This block joins a 689 bar pump cylinder to two side plates 81 mm apart and keeps leaked solvent out of the drive below; the cylinder pulls upward with 28.6 kN (68.9 N/mm² × 415.5 mm²), or 34.4 kN when the overload key shears. Heights count from the plane where the rising nut carrier stops: the plates have 10 mm dowel holes at 15 and 39 mm with M8 screw holes 21 mm to either side, and the cylinder's foot stands at 14 mm on a 3 mm guide ring, with a 33.95 mm nose up to 22 mm, an M36 × 1.5 thread up to 37 mm, a 33.8 mm neck, and a 36.95 mm pilot from 45.5 mm. A 22 mm push tube slides through a 22 × 2 O-ring, 6 mm tubes at the rear admit nitrogen and drain leakage, and the cylinder must unscrew for service yet stay locked in use; 400 a year.

Holding the cylinder and catching its leakage are both done in one stepped bore. The block is milled from C45 and nickel-plated, since water can reach it. Four dowels carry 34.4 kN at 110 MPa, and 14 mm of full cylinder thread at about 34,400 / (π × 35 × 14 / 2) = 45 MPa.

Bores of 34 and 37 mm, below and above the thread, fit the cylinder with 0.05 mm play. They keep it square when a 1/4-20 lock screw presses from the front. That screw lies at 42 mm, so it bears on the plain neck and leaves the thread unmarked.

The guide ring rests on a ledge 2 mm wide. Under it a gutter, 30 mm across and 5.2 mm deep, gathers leakage above the rod seal. Two 4 mm passages enter only 0.2 mm above the gutter's floor, so little liquid stays behind. The seal's groove is 25.4 mm in diameter, which leaves 1.7 mm for the 2 mm cord, a squeeze of 15%.

The model, in build123d:

```python
"""Mounting block."""

from build123d import *

PITCH = {3: 0.5, 4: 0.7, 5: 0.8, 6: 1, 8: 1.25}  # ISO coarse threads
UP = (Align.CENTER, Align.CENTER, Align.MIN)
BOTH = (1, -1)
BLOCK_W = 81
BLOCK_D = 100
FRAME_TOP = 619
MOUNT_H = 50
MOUNT_Z = FRAME_TOP - MOUNT_H
BOLT_Y = 21
BOLT_DEPTH = 15
MOUNT_ROWS = (15, 39)
DOWEL_SEAT = (9.98, 11)
LEDGE, LEDGE_BORE, GUTTER = 11, 22.5, (30, 5.2)  # what passes the piston gathers in the gutter, over the rod seal
ROD_GROOVE = (25.4, 2.5)
ROD_GROOVE_Z = 2
MOUTH_D, NOSE_D, NOSE_SEAT, PILOT_PLAY = 37, 34, 4, 0.05  # two pilots keep the cylinder square against its lock screw
STOP_RING = (NOSE_D - PILOT_PLAY, 22.1, 3)  # its bore guides the push tube, which steadies the screw against buckling
LOCK_Z = 611
LOCK_D = 6.35
LOCK_SINK = (7, 16)
PURGE_X, PURGE_Z, PURGE_D, PURGE_WALL, PURGE_L, PURGE_HOLE = 7, MOUNT_Z + 8, 6, 1, 30, 6.1  # purge gas in at the right, drain at the left
PURGE_WAY = (PURGE_D - 2 * PURGE_WALL, (BLOCK_D - LEDGE_BORE) / 2)
CYL_Z = MOUNT_Z + LEDGE + STOP_RING[2]
CYL_THREAD = 36
CYL_PITCH = 1.5
FOOT_THREAD = 23
MOUTH_DEPTH, CORE_DEPTH = FRAME_TOP - CYL_Z - FOOT_THREAD, FRAME_TOP - CYL_Z - NOSE_SEAT
THREAD_DEPTH = CORE_DEPTH - 2.5


def facing(at, way):
    return Location(Plane(origin=at, z_dir=way))


def holes(places, d, depth=None):
    with Locations(*places):
        Hole(d / 2, depth)


def tapped(places, d, depth, pitch=None):
    """Blind tapped holes, drilled three pitches deeper than the thread."""
    pitch = pitch or PITCH[d]
    holes(places, d, depth)
    holes(places, d - pitch, depth + 3 * pitch)


def reamed(places, d, depth):
    holes(places, d, depth)
    holes(places, round(d - 0.2, 1), depth + 1)


def frame_block(height, rows):
    with BuildPart() as block:
        Box(BLOCK_W, BLOCK_D, height, align=UP)
        for s in BOTH:
            tapped([facing((s * BLOCK_W / 2, t * BOLT_Y, z), (s, 0, 0)) for z in rows for t in BOTH], 8, BOLT_DEPTH)
            reamed([facing((s * BLOCK_W / 2, 0, z), (s, 0, 0)) for z in rows], *DOWEL_SEAT)
    return block.part


top, lock = [(0, 0, MOUNT_H)], [facing((0, -BLOCK_D / 2, LOCK_Z - MOUNT_Z), (0, -1, 0))]
tubes = [facing((s * PURGE_X, BLOCK_D / 2, PURGE_Z - MOUNT_Z), (0, 1, 0)) for s in BOTH]
with BuildPart() as block:
    add(frame_block(MOUNT_H, MOUNT_ROWS))
    Hole(LEDGE_BORE / 2)
    with Locations((0, 0, ROD_GROOVE_Z)):
        Cylinder(ROD_GROOVE[0] / 2, ROD_GROOVE[1], align=UP, mode=Mode.SUBTRACT)
    holes(top, GUTTER[0], MOUNT_H - LEDGE + GUTTER[1])
    holes(top, NOSE_D, MOUNT_H - LEDGE)
    holes(top, CYL_THREAD - CYL_PITCH, CORE_DEPTH)
    holes(top, CYL_THREAD, THREAD_DEPTH)
    holes(top, MOUTH_D, MOUTH_DEPTH)
    holes(lock, LOCK_D, BLOCK_D / 2)
    holes(lock, *LOCK_SINK)
    holes(tubes, PURGE_HOLE, PURGE_L / 2)
    holes(tubes, *PURGE_WAY)

result = block.part
```
